Under each shoulder of a picking robot, two halves that meet at x = 0 trim the step from the torso out to the wider shoulder cap; this is the x > 0 half, used once per shoulder (turned by 180° for the other), so 100 a year. From the body's axis and the floor, it wraps a torso wall that is 118 mm ahead and 136 mm to the side at z 1256 and 2 mm more at z 1296, meets the torso's skin along an edge from z 1284 at the centre to 1256 beyond y 98, and ends under a cap of 246 x 480 mm with R86 corners at z 1300. It hangs from a plate at z 1296 that has a 3.4 mm hole at x 80, y 146 and ends at y 226, clears a fixed 94 mm arm base at y 188 and x +19 or -19 depending on the shoulder, and on one of the shoulders holds the cap's end wall by holes at x 17, z 1312 and 1362.

It carries only itself and the edge of a light cap, but its surface flares from y 138 to y 240 within 44 mm of height, and fits round torso, plate and arm. That is work for powder printing in PA12: no tool, and thin and thick places in one piece. It is bonded to its other half at x = 0, then filled and painted.

Round the torso the wall is 2 to 4 mm, but the corner that takes the plate's screw is solid. Under the plate a 3 mm roof remains, with a slot for the arm base. The slot is 95 mm wide, so the gap is 0.5 mm, and long enough for the arm at +19 or -19. One shape therefore serves both shoulders.

Outside the plate's end a lug 9 to 16 mm thick rises behind the cap to z 1368. It and the hole under the plate have 2.3 mm pilots for 2.9 mm thread-forming screws, so no inserts are needed.

The arm's slot runs out to y 235.5 beneath the lug, so the lug hangs on a rim that crosses the slot. The recess for the plate therefore ends at y 227, 1 mm past the plate: the rim is 3.8 mm high and 9 to 13 mm wide, and joins the roof through 1.7 mm. A recess out to y 233 would leave a rim 3 to 7 mm wide, on only 0.6 mm of roof.

The model, in CadQuery:

```python
"""Yoke right half."""

import math
import cadquery as cq

TAPPING_PILOT = 2.3
BODY_X = -205  # the turning axis
TORSO_Z = 945
TORSO_FLOOR_T = 12
SHOULDER_Z = 1296
SHOULDER_T = 12
TORSO_FLOOR_TOP = TORSO_Z + TORSO_FLOOR_T
SHOULDER_TOP = SHOULDER_Z + SHOULDER_T
TORSO = dict(z=(TORSO_FLOOR_TOP, SHOULDER_Z), rear=(104, 120), front=(104, 120), side=(122, 138), r=45)
CAP_Z = 1300
CAP_HALF_L = 123
CAP_HALF_W = 240
CAP_R = 86
CAP_DRAFT = 6
CAP_T = 2.6
CAP_SCREW_X = -17
CAP_SCREWS_Z = (1312, 1362)
YOKE_ROWS = [(1256, 120.5, 138.5, 47), (1276, 122.5, 160, 55), (1290, 123, 205, 72), (1296, 123, 236, 84), *((z, CAP_HALF_L, CAP_HALF_W, CAP_R) for z in (CAP_Z - 1, CAP_Z))]  # z, half length, half width, corner
YOKE_SCREWS, YOKE_ARCH = (160, 292), (64, 1293, 30)
YOKE_HEM = [(0.2, 1284), (40, 1282, 60), (112, 1250)]  # y and z of its lower edge; the shells end a seam below it, and pull straight off
SHOULDER_PLAN = [(114, 146, 20), (44, 226, 20)]
ARM_X, ARM_Y = -186, 188
ARM_BASE_D = 94


def rounded_box(length, width, r):
    return cq.Sketch().rect(length, width).vertices().fillet(r).reset()


def at_height(shape, side, z):
    """Half size of a tapered cover at height z; side is its rear, front or side."""
    low, high = shape[side]
    return low + (high - low) * (z - shape["z"][0]) / (shape["z"][1] - shape["z"][0])


def tapered_body(shape, inset):
    """A box with leaning walls and round corners, which runs past both its ends."""
    z0, z1 = shape["z"][0] - 20, shape["z"][1] + 20

    def half(side, z):
        return at_height(shape, side, z) - inset * math.hypot(1, at_height(shape, side, 0) - at_height(shape, side, 1))

    def prism(plane, low, high):
        points = [(-half(low, z0), z0), (half(high, z0), z0), (half(high, z1), z1), (-half(low, z1), z1)]
        return cq.Workplane(plane).polyline(points).close().extrude(300, both=True)

    body = prism("XZ", "rear", "front").intersect(prism("YZ", "side", "side"))
    return body.edges("not #Z").fillet(shape["r"] - inset)


def shoulder_yoke():
    """The cove under one shoulder."""
    half, top, r = YOKE_ARCH
    draft = math.radians(CAP_DRAFT)
    lean = math.tan(draft)
    lug_top, plate_end = CAP_SCREWS_Z[1] + 6, SHOULDER_PLAN[1][1] + 1

    def inside(z):
        return CAP_HALF_W - (z - CAP_Z) * lean - CAP_T / math.cos(draft) - 0.02

    yoke = (
        cq.Workplane("XY")
        .placeSketch(*[rounded_box(2 * a, 2 * b, corner).moved(cq.Location(cq.Vector(0, 0, z))) for z, a, b, corner in YOKE_ROWS])
        .loft(ruled=True)
    )

    # for the plate; the rim beyond it carries the lug
    plate = (
        cq.Workplane("XY", origin=(0, 0, SHOULDER_Z))
        .placeSketch(rounded_box(2 * CAP_HALF_L - 5, 2 * plate_end, CAP_R - 3))
        .extrude(10)
    )
    yoke = yoke.cut(plate).cut(tapered_body(TORSO, -0.4))

    start, bend, end = YOKE_HEM
    above_hem = (
        cq.Workplane("YZ")
        .polyline([(start[0], 1400), start, bend[:2], end, (300, end[1]), (300, 1400)])
        .close()
        .extrude(200, both=True)
        .edges(cq.selectors.NearestToPointSelector((0, bend[0], bend[1])))
        .fillet(bend[2])
    )
    yoke = yoke.intersect(above_hem)

    arch = (
        cq.Workplane("XY")
        .box(2 * (half + 8), 200, top - 1200, centered=(True, False, False))
        .edges("|Y and >Z")
        .fillet(r)
        .translate((0, TORSO["side"][1] + 2.5, 1200))
    )
    arm = (
        cq.Workplane("XY", origin=(0, ARM_Y, 1200))
        .slot2D(ARM_BASE_D + 1 + 2 * (ARM_X - BODY_X), ARM_BASE_D + 1)
        .extrude(SHOULDER_Z + 0.2 - 1200)
    )
    yoke = yoke.cut(arch).cut(arm)

    lug = (
        cq.Workplane("YZ")
        .polyline([
            (plate_end, SHOULDER_Z + 0.2),
            (inside(CAP_Z), SHOULDER_Z + 0.2),
            (inside(CAP_Z), CAP_Z),
            (inside(lug_top), lug_top),
            (plate_end - 8, lug_top),
            (plate_end - 8, SHOULDER_TOP + 12),
            (plate_end, SHOULDER_TOP + 1),
        ])
        .close()
        .extrude(23, both=True)
    )
    yoke = yoke.union(lug)

    cap_face = cq.Plane(origin=(0, CAP_HALF_W, CAP_Z), xDir=(-1, 0, 0), normal=(0, 1, lean))
    cap_screws = (
        cq.Workplane(cap_face)
        .pushPoints([(x, (z - CAP_Z) / math.cos(draft)) for x in (CAP_SCREW_X, -CAP_SCREW_X) for z in CAP_SCREWS_Z])
        .circle(TAPPING_PILOT / 2)
        .extrude(-20)
    )
    yoke_screws = (
        cq.Workplane("XY", origin=(0, 0, SHOULDER_Z))
        .pushPoints([(sx * YOKE_SCREWS[0] / 2, YOKE_SCREWS[1] / 2) for sx in (1, -1)])
        .circle(TAPPING_PILOT / 2)
        .extrude(-10)
    )
    return yoke.cut(cap_screws).cut(yoke_screws)


# two halves fit the printer; they are bonded and filled before painting
right_side = cq.Workplane("XY").box(200, 310, 200, centered=False).translate((0, -10, 1200))
result = shoulder_yoke().intersect(right_side)
```
